The fork of a steered robot wheel hangs from this plate, which turns with the steering hub above it. Datum: steering axis and the plate's top face.

- Hub end: 34.98 mm across, reaching 1.2 mm below the datum, with six M4 threads on a 28 mm circle, first at 30°. It must be centred.
- Round the hub, a spacer 41 mm across and 35.1 mm inside stands on the datum face. The hub's screws clamp the plate against it.
- An 18.5 mm pinion passes down the axis.
- Four fork posts, 7.97 mm across with M5 threads, come from below at x = −14.6 and 36.2, y = ±31.75. They must be located.
- At (33.02, 0): a ball bearing, 28 mm outside, flange 30.25 × 2.25 mm, body 5.75 mm. Its shaft pushes upward.
- At (12, 42.5): a 4.76 mm setting pin.
- A fixed ring 76 mm across is 1.25 mm above. Chassis tubes stand 69.8 mm from the axis.
- Load: 50 N m tilting and 350 N up. A 700 N knock on the wheel at the floor tilts with 92 N m.
- Dusty arenas, 600 a year.

Six millimetres of 6061 holds the bearing's 5.75 mm body fully. Under the worst tilt, the knock's, two posts push with about 1.9 kN, some 19 mm beyond the hub's edge. That bends the plate to roughly 70 MPa, taken over its whole width; 6061-T6 yields at about 275 MPa.

The outline is laser-cut. It stays within 66 mm of the axis, so it turns clear of the tubes, and it rises to a peak round the setting pin's hole.

Seats are bored afterwards. A 35 mm pilot, 1.5 mm deep, centres the hub; below it the bore is 20 mm for the pinion. The bearing goes in from below, so the shaft's thrust presses its flange against the plate. The posts stand in 8 mm sockets, 1.5 mm deep, which line the fork up with the bearing.

With only 1.25 mm free above, the posts' M5 screws are countersunk. The hub's screws enter from below.

The part in FreeCAD (millimetres):

```python
"""Gear plate. The z axis is the steering axis; z = 0 is the underside, so the brief's datum, the top face, is at z = 6."""

import math
import FreeCAD as App
import Part
from FreeCAD import Vector

EDGE = 0.3
CLEARANCE = {3: 3.4, 4: 4.5, 5: 5.5}
COUNTERSINK = {3: 6.72, 5: 11.2}  # ISO 10642 heads
F6001 = (12, 28, 8, 30.25, 2.25, 17.1)  # static rating 2.4 kN, 1.5 kN on it with the wheel stalled
CRB3510 = (35, 60, 10, 60, 0, 45)  # the steering bearing above, whose bore sets the hub's size; crossed rollers: static moment 210 N m; at its height the tread's grip gives 55, a 700 N knock 100
BEARING_PRESS = 0.02
F6001_SEAT = F6001[1] - BEARING_PRESS
INCH_MODULE = 25.4 / 20
PINION_TEETH = 12
DRIVE_TEETH = 40
BEVEL_X = INCH_MODULE * (PINION_TEETH + DRIVE_TEETH) / 2
GEAR_PLATE_T = 6


def circle_of(count, diameter, start=0):
    """Points evenly spaced on a circle."""
    angles = [math.radians(start + 360 * k / count) for k in range(count)]
    return [(diameter / 2 * math.cos(a), diameter / 2 * math.sin(a)) for a in angles]


POST_D = 8
POST_SOCKET = 1.5
ZERO_PIN, ZERO_PIN_D = (12, 42.5), 4.8  # a 3/16 inch pin through mounting plate and gear plate sets the wheel straight
HUB_BORE = 20
HUB_PILOT = 1.5
HUB_SCREWS = circle_of(6, 28, 30)
GEAR_PLATE_STATIONS, GEAR_PLATE_NOSE, GEAR_PLATE_PEAK, GEAR_PLATE_R = (-26, -21, 53), 32, 49, 6
FORK_L = 76.2
FORK_X = 10.8
FORK_POSTS = [(FORK_X + dx, y) for dx, y in ((-25.4, -31.75), (25.4, -31.75), (25.4, 31.75), (-25.4, 31.75))]


def steps(*rows, ends=(EDGE, EDGE), bore=False):
    """Contour (radius, z) of a turned outside or bore from rows (diameter, from, to), with a chamfer at each end."""
    points = [p for d, z0, z1 in rows for p in ((d / 2, z0), (d / 2, z1))]
    way = 1 if bore else -1
    (r0, z0), (r1, z1) = points[0], points[-1]
    first = [(r0 + way * ends[0], z0), (r0, z0 + ends[0])] if ends[0] else [(r0, z0)]
    last = [(r1, z1 - ends[1]), (r1 + way * ends[1], z1)] if ends[1] else [(r1, z1)]
    return first + points[1:-1] + last


def turned(outside):
    """The solid between the z axis and a contour that runs toward +z."""
    contour = outside + [(0, outside[-1][1]), (0, outside[0][1]), outside[0]]
    profile = Part.Face(Part.makePolygon([Vector(r, 0, z) for r, z in contour]))
    return profile.revolve(Vector(0, 0, 0), Vector(0, 0, 1), 360)


def rounded(corners):
    """A polygon from corners (x, y, radius)."""
    points = [Vector(x, y, 0) for x, y, _ in corners]
    arcs = []
    for k, (_, _, radius) in enumerate(corners):
        corner = points[k]
        back = (points[k - 1] - corner).normalize()
        ahead = (points[(k + 1) % len(points)] - corner).normalize()
        half_angle = back.getAngle(ahead) / 2
        reach = radius / math.tan(half_angle)
        middle = (back + ahead).normalize() * (radius / math.sin(half_angle) - radius)
        arcs.append((corner + back * reach, corner + middle, corner + ahead * reach))
    edges = []
    for k, arc in enumerate(arcs):
        edges.append(Part.Arc(*arc).toShape())
        edges.append(Part.LineSegment(arc[2], arcs[(k + 1) % len(arcs)][0]).toShape())
    return Part.Face(Part.Wire(edges))


def sunk_hole(size, depth):
    """A countersunk clearance hole down from z = 0."""
    r, head = CLEARANCE[size] / 2, COUNTERSINK[size] / 2
    return turned([(r, -depth), (r, r - head), (head, 0)])


def seat(d, depth):
    """A through bore with a lead-in at its top, standing on z = 0."""
    return turned(steps((d, 0, depth), ends=(0, EDGE), bore=True))


def post_socket(plate):
    """The socket for a post, down from z = 0, and its screw's hole on through the plate."""
    return turned(steps((CLEARANCE[5], -plate, -POST_SOCKET), (POST_D, -POST_SOCKET, 0), ends=(0, EDGE), bore=True))


def gear_plate_outline():
    """Its back edge rises to a peak round the zeroing hole."""
    half = zip(GEAR_PLATE_STATIONS, (GEAR_PLATE_NOSE / 2, FORK_L / 2, FORK_L / 2))
    half = [(x, y, GEAR_PLATE_R) for x, y in half]
    return rounded([(x, -y, r) for x, y, r in half] + [half[2], (ZERO_PIN[0], GEAR_PLATE_PEAK, 2 * GEAR_PLATE_R), half[1], half[0]])


def upside_down(shape):
    """The shape turned over about the x axis."""
    return shape.rotated(Vector(0, 0, 0), Vector(1, 0, 0), 180)


plate = gear_plate_outline().extrude(Vector(0, 0, GEAR_PLATE_T))
floor = GEAR_PLATE_T - HUB_PILOT
plate = plate.cut(turned(steps((HUB_BORE, 0, floor), (CRB3510[0], floor, GEAR_PLATE_T), ends=(0, EDGE), bore=True)))
plate = plate.cut(upside_down(seat(F6001_SEAT, GEAR_PLATE_T)).translated(Vector(BEVEL_X, 0, GEAR_PLATE_T)))
for x, y in HUB_SCREWS:
    plate = plate.cut(Part.makeCylinder(CLEARANCE[4] / 2, GEAR_PLATE_T, Vector(x, y, 0)))
for x, y in FORK_POSTS:
    plate = plate.cut(upside_down(post_socket(GEAR_PLATE_T)).translated(Vector(x, y, 0)))
    plate = plate.cut(sunk_hole(5, floor).translated(Vector(x, y, GEAR_PLATE_T)))
plate = plate.cut(Part.makeCylinder(ZERO_PIN_D / 2, GEAR_PLATE_T, Vector(*ZERO_PIN, 0)))

result = plate.removeSplitter()
Part.show(result)
```
